- Finishes the lower end of a leg's hexagonal cover and hides the gap inside it. The cover comes in three pieces, and each needs its own.
- Datum: the leg's axis, and the outer face of the tail plate, measured up the leg.
- Cover piece: 1.2 mm 5052 sheet, outer faces 77 mm from the axis, lower edge at +6. Its seams lie 9 mm off the middle of a face.
- Tail plate: a hexagon with faces 69 from the axis, lined up with the cover's.
- On the plate's outer face stand screw heads that reach 61.7 from the axis toward the cover's faces. Cables leave within 57, through a rubber clamp in the plate; its rim reaches the plate's edge and stands 2 mm proud of the outer face.
- Light strips on the cover start at +38.
- Knocks from shoes; legs swing.
- 1,800 a year.

The cover's end is thin and low enough to be kicked, so I put 2 mm sheet round it. 5052 matches the cover and welds to it. Each piece is laser-cut and bent to the same third of a hexagon, so a cover piece and its collar come off the leg as one.

The walls are 41 mm high, from -5 to +36. They overlap the cover by 30 mm and end 2 mm below the light strips.

At the lower edge three lips turn inward to 63 mm from the axis. They pass 6 mm under the tail plate's edge and close the gap from sight, with 3 mm between lip and plate, and 1 mm at the cable clamp's rim. The screw heads keep a little over 1 mm to the lips, and the cables 6. Each lip is cut back 3 mm at its ends, so that neighbouring lips do not collide as they are folded.

The model, in FreeCAD:

```python
"""Shroud collar. Its lips turn in under the tail plate. z runs up the leg's axis; the plate's outer face is at z = 110."""

import math
import FreeCAD as App
import Part
from FreeCAD import Vector


def polar(angle, r, t=0, z=0):
    return App.Rotation(Vector(0, 0, 1), angle).multVec(Vector(r, t, z))


SKIN = 1.2
LOWER_R = 77
SEAM = 9
COLLAR_TO = 146
COLLAR_T = 2
COLLAR_FROM, COLLAR_LIP_R = 105, 63
BEND_R = 2 * SKIN  # inside radius
BEND_OUTER_R = BEND_R + COLLAR_T


def cos(degrees):
    return math.cos(math.radians(degrees))


def hexagon(r):
    """Corners of a hexagon whose faces lie at r from its centre."""
    return [polar(60 * k, r / cos(30)) for k in range(6)]


def prism(points, height):
    return Part.Face(Part.makePolygon(points + points[:1])).extrude(Vector(0, 0, height))


def segment(r, seam=0):
    """A third of a hexagon about its +y face; the seams lie so far off the middles of the next faces."""
    return [polar(30, r, seam + 0.15), *hexagon(r)[1:3], polar(150, r, seam - 0.15)]


def flaps(outer, root, inner, tip):
    """One from each face of a segment at the station root, in to a smaller segment at the station tip."""
    facets = []
    low, high = Vector(0, 0, root), Vector(0, 0, tip)
    for a, b, c, d in zip(outer, outer[1:], inner[1:], inner):
        gap = (b - a).normalize() * 3
        facets.append([a + low + gap, b + low - gap, c + high - gap, d + high + gap])
    return facets


def round_corners(shape, corner_r, radius):
    """Fillet the upright edges at the corners of a hexagon whose faces lie at corner_r."""
    edges = []
    for e in shape.Edges:
        box, centre = e.BoundBox, e.CenterOfMass
        upright = box.XLength < 0.01 and box.YLength < 0.01
        if upright and abs(math.hypot(centre.x, centre.y) - corner_r / cos(30)) < 0.01:
            edges.append(e)
    return shape.makeFillet(radius, edges)


# Walls, down to where the lips' bends begin
outer_r = LOWER_R + COLLAR_T
wall_from = COLLAR_FROM + BEND_OUTER_R
profile = segment(outer_r, SEAM) + segment(LOWER_R, SEAM)[::-1]
walls = prism(profile, COLLAR_TO - wall_from)
walls.translate(Vector(0, 0, wall_from))
walls = round_corners(walls, LOWER_R, BEND_R)
walls = round_corners(walls, outer_r, BEND_OUTER_R)

# Flat lips, each with a quarter bend up to its wall
lips = flaps(segment(outer_r - BEND_OUTER_R, SEAM), COLLAR_FROM, segment(COLLAR_LIP_R, SEAM), COLLAR_FROM)
solids = []
for lip in lips:
    solids.append(prism(lip, COLLAR_T))
    a, b = lip[:2]
    up = Vector(0, 0, COLLAR_T)
    section = Part.Face(Part.makePolygon([a, b, b + up, a + up, a]))
    solids.append(section.revolve(a + Vector(0, 0, BEND_OUTER_R), a - b, 90))

collar = walls.fuse(solids).removeSplitter()

result = collar
Part.show(result)
```
